- Forms the back of a robot's fingertip, over a metal link and opposite a rubber touch pad.
- Datum: the last finger joint's axis, y = z = 0. The fingertip points along y, and z is toward the back of the finger.
- Link: a fork 18 mm wide with its top at z = 7.5, up to y = 14. Beyond it a tongue, 10 mm wide over most of its length, runs to y = 29 with its top at z = 1.
- Touch pad: fills the lower half up to z = 0.95 and ends at y = 40. It is 18 mm wide at the root and about 5 mm at the nose.
- Two 0.8 mm leads, side by side, run over the fork and down through a hole in the tongue at y = 16.
- Load: pushes of up to 15 N on the back.
- 1,600 a year.

The cover completes the pad's rounded outline, so both follow one smooth shape that narrows to the nose at y = 40. At its highest it is 11.2 mm above the joint's axis.

From y = 14.05 on it is solid and rests on the tongue. Solid nylon is light at this size, and it gives a broad face for the bond that holds it. Toward the joint, a thin roof carries on over the fork to y = 5 and hides the metal below it, but for a strip about 1 mm wide along each side: the rounded outline is only 16 mm wide at the fork's top.

A groove 2.4 mm wide runs along the underside to y = 17.5. It takes the two leads and ends just past the hole where they drop to the pad.

The parting plane lies 0.1 mm above the pad, so the cover never presses on the sensor.

The freely curved outside and the groove come straight out of the powder bed. Many covers are sintered at once, then smoothed and painted.

The model, in FreeCAD:

```python
"""Fingertip cover."""

import math
import FreeCAD as App
import Part
from FreeCAD import Vector

TIP_L = 40
MODULE_H = 15


def block(x, y, z):
    """A box between limits."""
    return Part.makeBox(*(abs(b - a) for a, b in (x, y, z)), Vector(min(x), min(y), min(z)))


def running(steps):
    """The running total of steps, from 0."""
    run = [0.0]
    for step in steps:
        run.append(run[-1] + step)
    return run


def span(run, s):
    """The index of the span of run that holds s."""
    return max(k for k in range(len(run) - 1) if run[k] <= s)


def hermite(first, last, rise_first, rise_last, t, h):
    return [(1 + 2 * t) * (1 - t) ** 2 * a + t * (1 - t) ** 2 * h * p + t * t * (3 - 2 * t) * b + t * t * (t - 1) * h * q for a, b, p, q in zip(first, last, rise_first, rise_last)]


def spline(points, first, last):
    """A cubic spline through points, one unit of parameter apart, with the end derivatives first and last."""
    n = len(points) - 1
    poles = [points[0], points[0] + first * (1 / 3), *points[1:-1], points[-1] - last * (1 / 3), points[-1]]
    # each inner point is a weighted mean of three poles; the sweeps converge quickly
    for _ in range(40):
        for k in range(1, n):
            before = 1 / 4 if k == 1 else 1 / 6
            after = 1 / 4 if k == n - 1 else 1 / 6
            poles[k + 1] = (points[k] - poles[k] * before - poles[k + 2] * after) * (1 / (1 - before - after))
    curve = Part.BSplineCurve()
    curve.buildFromPolesMultsKnots(poles, [4] + [1] * (n - 1) + [4], [float(k) for k in range(n + 1)], False, 3)
    return curve.toShape()


def oval(y, half, z0, z1, n=3):
    """The outline across Y at y. n: 2 an ellipse, 3 full, 6 nearly square."""
    mid, edges = (z0 + z1) / 2, []
    for high in (z1 - mid, z0 - mid):
        turns = [k * math.pi / 400 for k in range(401)]
        rise = [abs(math.sin(t)) ** (2 / n) if 0 < k < 400 else 0 for k, t in enumerate(turns)]
        fine = [Vector(-half * math.copysign(abs(math.cos(t)) ** (2 / n), math.cos(t)), y, mid + high * r) for t, r in zip(turns, rise)]
        run = running([(b - a).Length for a, b in zip(fine, fine[1:])])
        points = [fine[0]]
        for k in range(1, 12):
            s = run[-1] * k / 12
            i = span(run, s)
            points.append(fine[i] + (fine[i + 1] - fine[i]) * ((s - run[i]) / (run[i + 1] - run[i])))
        points.append(fine[-1])
        way = Vector(0, 0, math.copysign(run[-1] / 12, high))
        edges.append(spline(points, way, way * -1))
    return Part.Wire(edges)


def flowing(rows, count=16):
    """A smooth solid along Y through rows (y, half, z0, z1)."""
    steps = [math.hypot(b[0] - a[0], max(abs(v - u) for u, v in zip(a[1:], b[1:]))) for a, b in zip(rows, rows[1:])]
    rates = [[(v - u) / h for u, v in zip(a, b)] for a, b, h in zip(rows, rows[1:], steps)]
    slopes = [rates[0], *([2 * p * q / (p + q) if p * q > 0 else 0 for p, q in zip(a, b)] for a, b in zip(rates, rates[1:])), rates[-1]]
    run, sections = running(steps), []
    for i in range(count + 1):
        s = run[-1] * i / count
        k = span(run, s)
        sections.append(oval(*hermite(rows[k], rows[k + 1], slopes[k], slopes[k + 1], (s - run[k]) / steps[k], steps[k])))
    return Part.makeLoft(sections, True, False, False, 8)


HALF_H = MODULE_H / 2
FINGERTIP = [(5, 9, -9.5, 11), (14, 9, -9.5, 11.2), (26, 8.7, -9.2, 9.8), (34, 7.8, -8.2, 7), (38.3, 5.2, -6, 3.6), (TIP_L, 2.4, -3.6, 1.6)]
TONGUE_TOP = 1


def lead_groove(end):
    return block((-1.2, 1.2), (-10, end), (0, HALF_H + 2))


def tip_body(rows):
    return flowing(rows, count=12)


cover = tip_body(FINGERTIP).common(block((-20, 20), (0, 60), (TONGUE_TOP + 0.05, 20)))
cover = cover.cut(block((-20, 20), (0, 14.05), (-20, HALF_H + 0.05)))
cover = cover.cut(lead_groove(17.5))

result = cover
Part.show(result)
```
